Datum: X inward from the board's end, Y from the ports' midline, Z from the board's face.

- Guides and holds two SFF-8088 plugs, entering at X −5.2: mouths 17.8 x 6.35, floor Z 1.05, centres Y ±9.525. Keys 1.1 wide, 0.55 high: top middle, and both sides at Z 5.9.
- Plug hooks catch at X −3.4, ±4.2 from each centre, in 1.4 x 2 openings. Plugs stop at X 17.15.
- Covers two soldered receptacles, 12.5 x 13.4 x 5.85, centred at X 20.5.
- Passes a bracket window 39.3 x 8.35, centred at Z 4.28. A spring gasket needs a 1.5 face round the nose at X 0.2; the board is notched there.
- A 0.2 shield closes the rear at X 33.1. Its foot goes 4.6 underneath, and it is staked on top.
- Board 1.57 thick, earthed.
- Loads: 90 N outward along X; 50 N away from the board at the nose.
- 100,000 yearly.

Two keyed mouths, plug stops and strong board fixings in one piece suit a zinc die casting, nickel-plated for contact. One slide forms the mouths. Behind X 13 the bays open toward the board, so the cage drops over the receptacles and the die needs no second slide.

Behind 0.3 mm lead-ins for the plug, the nose's roof and floor are 0.6 to 0.8 mm thick. Stops 1.2 mm deep hang from the roof and clear the receptacles by 0.35 mm.

Six cast legs, 1.5 mm in diameter, are soldered through the board. The 90 N pull puts 8.5 MPa of shear in each. The 50 N side load tips the cage about its rear edge; if the front pair held alone, each leg would carry 37 N, or 21 MPa.

Two rear bosses are tapped M2, 4.8 mm deep, for screws from behind the board. A 0.2 mm recess under them takes the shield's foot, and two pits in the roof take its staked tabs. The flange gives the gasket its 1.5 mm face.

The part in CadQuery (millimetres):

```python
"""Port cage."""

from math import cos, radians, sin, tan
import cadquery as cq

PORT_PITCH = 19.05
MOUTH_W, MOUTH_H, MOUTH_Z, MOUTH_LEAD = 17.8, 6.35, 1.05, 0.3
NOSE_X, NOSE_W, NOSE_Z = -5.2, 38.8, 0.35  # PCIe CEM: the chassis window begins 0.35 over the board's face
CAGE_END, CAGE_W, CAGE_H = 33.1, 40.4, 8.2
FLANGE_X, FLANGE_T, FLANGE_OVER, RAMP_X = 0.2, 1.4, 1.5, 3.5
BAY_X = 13  # floor and keys guide the plug this far, up to the receptacle's pads
PORT_KEY, SIDE_KEY_Z = 1.1, MOUTH_Z + 4.85
HOOK_X, HOOK_PITCH, HOOK_L, HOOK_W = -3.4, 8.4, 1.4, 2  # holes for the plug's latch
DENT_L, DENT_W, DENT_DEPTH = 5.5, 3.7, 0.15
RECEPTACLE_X, RECEPTACLE = 20.5, (12.5, 13.4, 5.85)  # SFF-8086, 26 contacts
PLUG_STOP_X, PLUG_STOP = RECEPTACLE_X - RECEPTACLE[0] / 2 + 2.9, (1.2, 10, 1.2)  # stops the paddle 1.1 short of the slot's floor
BOSS_L, BOSS_W, CAGE_THREAD, CAGE_THREAD_DEPTH, CAGE_DRILL_DEPTH = 4.6, 4.6, 2, 5, 6
LEG_XS = (7.5, 16, 24.5)
LEG_D = 1.5
LEG_L = 2.4
CAGE_SCREWS = [(CAGE_END - BOSS_L / 2, side * (CAGE_W - BOSS_W) / 2) for side in (-1, 1)]
CAGE_LEGS = [(x, side * (CAGE_W / 2 - 0.85)) for x in LEG_XS for side in (-1, 1)]
PORTS = [side * PORT_PITCH / 2 for side in (-1, 1)]
DRAFT, SLIDE_DRAFT = 1, 0.25
SHIELD_T = 0.2
SHIELD_R = 0.2
SHIELD_W = 40
CLIP_W = 2
CLIP_L = 1.6
STAKE_L = 0.7
STAKE_ANGLE = 45
CLIPS = [side * (SHIELD_W - CLIP_W) / 2 for side in (-1, 1)]
GASKET = (NOSE_W + 2 * FLANGE_OVER, CAGE_H - NOSE_Z + 2 * FLANGE_OVER)


def drafted_block(x0, x1, width, z0, z1):
    """A block that narrows both ways from the nose's underside, where the die parts."""
    plane = cq.Plane(origin=((x0 + x1) / 2, 0, NOSE_Z))
    block = cq.Workplane(plane).rect(x1 - x0, width).extrude(z1 - NOSE_Z, taper=DRAFT)
    if z0 < NOSE_Z:
        block = block.union(cq.Workplane(plane).rect(x1 - x0, width).extrude(z0 - NOSE_Z, taper=DRAFT))
    return block


def mouth_section(x, y, grow):
    """The outline of a keyed mouth at this x, grown by its draft."""
    side, top = MOUTH_W / 2 + grow, MOUTH_Z + MOUTH_H + grow
    key = PORT_KEY / 2
    half = key - grow
    right = [
        (side, MOUTH_Z - grow),
        (side, SIDE_KEY_Z - half),
        (side - key, SIDE_KEY_Z - half),
        (side - key, SIDE_KEY_Z + half),
        (side, SIDE_KEY_Z + half),
        (side, top),
        (half, top),
        (half, top - key),
    ]
    left = [(-u, z) for u, z in reversed(right)]
    return cq.Wire.makePolygon([cq.Vector(x, y + u, z) for u, z in right + left], close=True)


def cage_mouths():
    """The keyed mouths, from their lead-ins to the bays."""
    lead_x = NOSE_X + MOUTH_LEAD
    slide = (BAY_X - lead_x) * tan(radians(SLIDE_DRAFT))
    sections = ((BAY_X, 0), (lead_x, slide), (NOSE_X, slide + MOUTH_LEAD * tan(radians(30))))
    return cq.Workplane().newObject(
        [cq.Solid.makeLoft([mouth_section(x, y, grow) for x, grow in sections], True) for y in PORTS]
    )


def cage_bays():
    """The two bays, open toward the board and at the rear, less the screw bosses and the plug stops; and room for the shield's foot."""
    roof = MOUTH_Z + MOUTH_H
    grow = roof * tan(radians(DRAFT))
    bosses = (
        cq.Workplane("XY", origin=(0, 0, roof))
        .pushPoints([(x + 1, y) for x, y in CAGE_SCREWS])
        .placeSketch(cq.Sketch().rect(BOSS_L + 2, BOSS_W).vertices().fillet(1))
        .extrude(-roof, taper=DRAFT)
    )
    stops = (
        cq.Workplane("XY", origin=(0, 0, roof - PLUG_STOP[2]))
        .pushPoints([(PLUG_STOP_X + PLUG_STOP[0] / 2, y) for y in PORTS])
        .rect(PLUG_STOP[0], PLUG_STOP[1])
        .extrude(PLUG_STOP[2])
    )
    toe, heel = CAGE_END - BOSS_L - SHIELD_T, CAGE_END - SHIELD_R
    foot = (
        cq.Workplane("XZ")
        .polyline([(toe - SHIELD_T, 0), (CAGE_END, 0), (CAGE_END, NOSE_Z), (heel, SHIELD_T), (toe, SHIELD_T)])
        .close()
        .extrude(CAGE_W / 2 + 1, both=True)
    )
    return (
        cq.Workplane("XY")
        .pushPoints([((BAY_X + CAGE_END + 1) / 2, y) for y in PORTS])
        .rect(CAGE_END + 1 - BAY_X + 2 * grow, MOUTH_W + 2 * grow)
        .extrude(roof, taper=DRAFT)
        .cut(bosses)
        .edges(">Z and |X")
        .filter(lambda e: e.Length() > 2 * BOSS_L)
        .fillet(0.4)
        .cut(stops)
        .union(foot)
    )


def cage_rear(z):
    """X of the drafted rear face at this height."""
    return CAGE_END - (z - NOSE_Z) * tan(radians(DRAFT))


def cage_blank():
    """The cage as cast."""
    cage = drafted_block(FLANGE_X + FLANGE_T / 2, CAGE_END, CAGE_W, 0, CAGE_H)
    cage = cage.faces(">Z").edges(">X").fillet(SHIELD_R)
    nose = drafted_block(NOSE_X - 1, FLANGE_X + FLANGE_T / 2, NOSE_W, NOSE_Z, CAGE_H)
    nose = nose.cut(cq.Workplane("YZ", origin=(NOSE_X, 0, 0)).rect(2 * CAGE_W, 4 * CAGE_H).extrude(-2))
    flange = drafted_block(FLANGE_X, FLANGE_X + FLANGE_T, GASKET[0], NOSE_Z - FLANGE_OVER, CAGE_H + FLANGE_OVER)
    ramp = (  # ramp behind the flange
        cq.Workplane("XZ")
        .polyline([
            (FLANGE_X + FLANGE_T / 2, CAGE_H),
            (RAMP_X, CAGE_H),
            (FLANGE_X + FLANGE_T / 2, CAGE_H + FLANGE_OVER / 2),
        ])
        .close()
        .extrude(SHIELD_W / 2, both=True)
    )
    cage = cage.union(nose).union(flange).union(ramp)
    cage = cage.cut(cage_mouths()).cut(cage_bays())
    for x, ys, size, depth in (
            (HOOK_X, [y + side * HOOK_PITCH / 2 for y in PORTS for side in (-1, 1)], (HOOK_L, HOOK_W), CAGE_H - MOUTH_H),
            (RAMP_X + DENT_L / 2, [0], (DENT_L, DENT_W), DENT_DEPTH)):
        cage = cage.cut(
            cq.Workplane("XY", origin=(0, 0, CAGE_H))
            .pushPoints([(x, y) for y in ys])
            .rect(*size)
            .extrude(-depth, taper=DRAFT)
        )
    stake, angle = STAKE_L + 0.1, radians(STAKE_ANGLE)
    for y in CLIPS:  # pits for the shield's tabs
        cage = cage.cut(
            cq.Workplane(cq.Plane((cage_rear(CAGE_H) - CLIP_L, y, CAGE_H), (-1, 0, 0), (0, 1, 0)))
            .polyline([(0, 0), (stake * cos(angle), -stake * sin(angle)), (1, -0.6), (1.1, 0)])
            .close()
            .extrude(CLIP_W / 2 + 0.3, both=True)
        )
    legs = cq.Workplane("XY").pushPoints(CAGE_LEGS).circle(LEG_D / 2).extrude(-LEG_L, taper=2 * DRAFT)
    return cage.union(legs)


threads = cq.Workplane("XY").pushPoints(CAGE_SCREWS).circle(CAGE_THREAD / 2).extrude(CAGE_THREAD_DEPTH)
drills = cq.Workplane("XY").pushPoints(CAGE_SCREWS).circle(0.8 * CAGE_THREAD / 2).extrude(CAGE_DRILL_DEPTH)

result = cage_blank().cut(threads).cut(drills)
```
